A small direct-drive motor on a camera gimbal needs its open end closed, 150 times a year, by a lid that also carries the driver board. Taking the drum's end face as zero, the drum is 48 mm outside and 38.04 mm inside, with a flat 22.5 mm from the axis where an arm bolts on. It has M2 threads at radius 21.2 mm, at 60, 180 and 300 degrees from that flat. The round board, 36 mm across, has M2 screw holes 14 mm either side of the axis, on a line parallel to the flat. Its insulated back must sit 1 mm inside the drum, which holds its encoder 0.8 mm off the shaft's magnet. The driver handles up to 5 A and gets warm; dust must stay out.

The encoder gap decides the height of the inside face, so the lid has a spigot that reaches exactly 1 mm into the drum. At 37.94 mm across it also centres the board over the magnet.

Aluminium 6061 suits this because the board's back lies flat on it, and the lid carries its heat outside. The disc and spigot are turned. A milling step then cuts the flat at 22.5 mm, so the lid doesn't stand proud of the drum's flat, and drills the holes.

The rim is 2.5 mm thick. Countersinks for the three M2 screws go 1.24 mm deep, which leaves as much metal again under the heads and keeps the outside smooth. The two board holes are tapped M2 through the full 3.5 mm, so no nuts are needed inside the closed drive.

The model, in build123d:

```python
"""Gimbal cover. It lies outside up, with the drum's end face at z = 39.5 and the flat toward +x."""

import math
from build123d import *

TOP = (Align.CENTER, Align.CENTER, Align.MAX)


def polar(r, degrees, about=(0, 0)):
    return about[0] + r * math.cos(math.radians(degrees)), about[1] + r * math.sin(math.radians(degrees))


DRUM_D = 48
DRUM_END = 39.5
DRIVE_LENGTH = 42
TORQUE_MOTOR = (38, 24, 12)
PAD_R = 22.5
COVER_SCREWS, COVER_INSIDE = [polar(21.2, 60 + 120 * k) for k in range(3)], 38.5
DRIVER_SCREWS = [(0, -14), (0, 14)]


def half_section(profile):
    """The sketch of a turned piece, from (radius, z) corners."""
    with BuildSketch(Plane.XZ) as section:
        with BuildLine():
            Polyline(profile, close=True)
        make_face()
    return section.sketch


def drill(d, depth):
    """A hole downward from each of the current locations."""
    Cylinder(d / 2, depth, align=TOP, mode=Mode.SUBTRACT)


def countersink(d):
    """The seat of an ISO 10642 head."""
    Cone(d / 2, 1.12 * d, 0.62 * d, align=TOP, mode=Mode.SUBTRACT)


COVER_PROFILE = [(0, COVER_INSIDE), (TORQUE_MOTOR[0] / 2 - 0.35, COVER_INSIDE), (TORQUE_MOTOR[0] / 2 - 0.03, COVER_INSIDE + 0.3), (TORQUE_MOTOR[0] / 2 - 0.03, DRUM_END), (DRUM_D / 2, DRUM_END),
                 (DRUM_D / 2, DRIVE_LENGTH), (0, DRIVE_LENGTH)]

with BuildPart() as cover:
    revolve(half_section(COVER_PROFILE), Axis.Z)
    with Locations((PAD_R + 5, 0, 0)):
        Box(10, DRUM_D, 3 * DRIVE_LENGTH, mode=Mode.SUBTRACT)
    with Locations(*[(x, y, DRIVE_LENGTH) for x, y in COVER_SCREWS]):
        drill(2.2, 5)
        countersink(2)
    with Locations(*DRIVER_SCREWS):
        Hole(2 / 2)

result = cover.part
```
